- Closes a quadcopter's slide-in battery pack for good and keeps the pack from sliding out in flight. About 200,000 are needed a year.
- Position data: ground level, mid-craft; y to the nose, z up, mm.
- Case below, in ABS: rim at z 19.75, 23 wide, y −28 to 22.6, corners R1.6, walls 0.9. Its front wall has a notch 5.8 wide for a contact socket whose top is at z 19.2.
- Cell: top at z 19.25. It may swell by 0.5, and no edge may press on its pouch, which reaches the tail.
- Craft: two spring fingers, at the lid's height with inner faces at x ±11.7, from y −18.2 to −14.4, upright corners R0.2. They can spread 0.6. Holding parts of the roof start at z 20.9.
- Pull to release the fingers: about 7 N; pushing in should be easier.

Since the case is ABS, the lid is too: solvent cement then welds them, and the user can't open the pack. The plate is 1.0 mm thick, which ends at z 20.75 and passes under the roof's holding parts.

A lip 0.5 mm deep locates the lid inside the case's walls. It is left out across the tail, where it would stand over the pouch. At the front, a small tongue fills the notch down to 0.1 mm above the contact socket.

Two noses on the edges do the latching. They stand 0.8 mm proud, spread the fingers by about 0.6 on the way in and drop in ahead of them. The flank that holds is 45° and the one that leads in is 35°, so the pack goes in more easily than it comes out: I estimate 5 N against 7, to be tested. Being part of the plate, the noses need no slide.

CAD program (CadQuery, mm):

```python
"""Battery lid. ."""

import math
import cadquery as cq

WALL = 1.0
THIN_WALL = 0.9
RIB = 1.0
DRAFT = 1.0
PLAY = 0.1  # a side, in running fits
BELLY_END = 28
TAIL_SLOT_TOP = 21
PACK_HALF, PACK_FRONT, PACK_REAR = 11.5, 22.6, -BELLY_END
PACK_TOP = TAIL_SLOT_TOP - 0.25
PACK_RIM = PACK_TOP - WALL
PACK_R = 1.6
LID_LIP = 0.5
CONTACT_Z = 17.9
CONTACT_SOCKET = (5.6, 5.2, 2.6)
LATCH_NOSE, LATCH_NOSE_Y, LATCH_RAMPS = 0.8, -13.85, (45, 35)  # on the lid: reach, place, and the flanks that hold and lead in


def tan(degrees):
    return math.tan(math.radians(degrees))


def plan(inset=0):
    """The pack's rounded outline, centred, drawn in by inset."""
    return (
        cq.Sketch()
        .rect(2 * (PACK_HALF - inset), PACK_FRONT - PACK_REAR - 2 * inset)
        .vertices()
        .fillet(PACK_R - inset)
    )


rim = cq.Workplane("XY", origin=(0, (PACK_FRONT + PACK_REAR) / 2, PACK_RIM))

# lip that locates it; open at the tail, so that no edge stands over the pouch
lip_inset = THIN_WALL + PLAY
lip = rim.placeSketch(plan(lip_inset)).extrude(-LID_LIP, taper=3)
opening = cq.Workplane("XY", origin=(0, PACK_REAR, PACK_RIM - LID_LIP)).box(
    2 * (PACK_HALF - lip_inset - RIB),
    PACK_FRONT - lip_inset - RIB - PACK_REAR,
    LID_LIP,
    centered=(True, False, False),
)
lip = lip.cut(opening)

plate = rim.placeSketch(plan()).extrude(PACK_TOP - PACK_RIM, taper=DRAFT)
lid = plate.faces(">Z").edges().chamfer(0.4).union(lip)

# closes the socket's notch
back, front = PACK_FRONT - THIN_WALL - 0.3, PACK_FRONT - 0.05
tab = (
    cq.Workplane("XY", origin=(0, (back + front) / 2, PACK_RIM))
    .rect(CONTACT_SOCKET[0], front - back)
    .extrude(CONTACT_Z + CONTACT_SOCKET[2] / 2 + PLAY - PACK_RIM, taper=DRAFT)
)
lid = lid.union(tab)

# the latch's noses
behind, ahead = (LATCH_NOSE / tan(ramp) for ramp in LATCH_RAMPS)
nose = (
    cq.Workplane("XY", origin=(PACK_HALF, LATCH_NOSE_Y, PACK_RIM))
    .polyline([
        (-WALL, -behind),
        (0, -behind),
        (LATCH_NOSE, 0),
        (LATCH_NOSE, 0.3),
        (0, 0.3 + ahead),
        (-WALL, 0.3 + ahead),
    ])
    .close()
    .extrude(WALL)
)
lid = lid.union(nose).union(nose.mirror("YZ"))

result = lid
```
